What is wanted is a way to set a bolt's pull to 2 kN by eye, on a ship's deck. The bolt ties a seabed lander to its ballast. The structure it pulls on gives by an uncertain millimetre or two, so counting turns won't do, and wet threads make torque unreliable.

- The bolt is M12 and points down through a 16 mm hole in a flat steel plate.
- Six disc springs, 25 × 12.2 × 1.5 mm, act in series under that plate. Each is 2.05 mm high when free and 1.75 at 2 kN.
- A flange nut, 26 mm across, is run up from below. The part sits between nut and springs.
- A crane snatch can raise the pull to 2.84 kN.
- Everything goes in from the side, through a gap of 28 mm under the bolt's end.
- It stays in sea water for five years. Four are made a year.

If the springs lie in a recess exactly as deep as they are high at 2 kN, the rim first touches the plate at that load. The depth is therefore 6 × 1.75 = 10.5 mm, however far the structure gives.

The six springs close by 1.8 mm in reaching 2 kN, so 0.1 mm of depth is worth about 110 N. Rim and floor are for that reason turned in one chucking. It is 316, for the sea.

The bolt guides the discs, with 0.2 mm of play in their 12.2 mm holes; the 26 mm bore clears their 25 mm outsides with 1 mm of play. The outside is 34, which leaves a rim wide enough to see closing and to carry a snatch past the springs. The 3 mm floor lies between the discs' outer edge and the nut's flange, almost in line, so it is pressed rather than bent. A 13 mm hole clears the bolt. At 13.5 mm high it passes under the bolt's end.

The part in OpenSCAD (millimetres):

```openscad
// Spring cup. Holds the bolt's disc springs, and is as deep as they are high under 2 kN. The nut is run up until the rim closes on the plate,
// so the load is right however far the structure gives: 1.8 in the springs and about 1.9 in the structure, or a little over two turns.

$fn = 96;

M12_HOLE = 13;
DISC_H = 1.75;
DISCS = 6;
CUP_D = 34;
CUP_BORE = 26;
CUP_FLOOR = 3;
CUP_DEPTH = DISCS * DISC_H;  // the depth sets the bolt's 2 kN
CUP_EDGE = 0.5;

r = CUP_D / 2;
bore = CUP_BORE / 2;
hole = M12_HOLE / 2;
top = CUP_FLOOR + CUP_DEPTH;

module cup() {
    rotate_extrude()
        polygon([
            [hole, 0],
            [r, 0],
            [r, top - CUP_EDGE],
            [r - CUP_EDGE, top],
            [bore + CUP_EDGE, top],
            [bore, top - CUP_EDGE],
            [bore, CUP_FLOOR],
            [hole, CUP_FLOOR]
        ]);
}

cup();
```
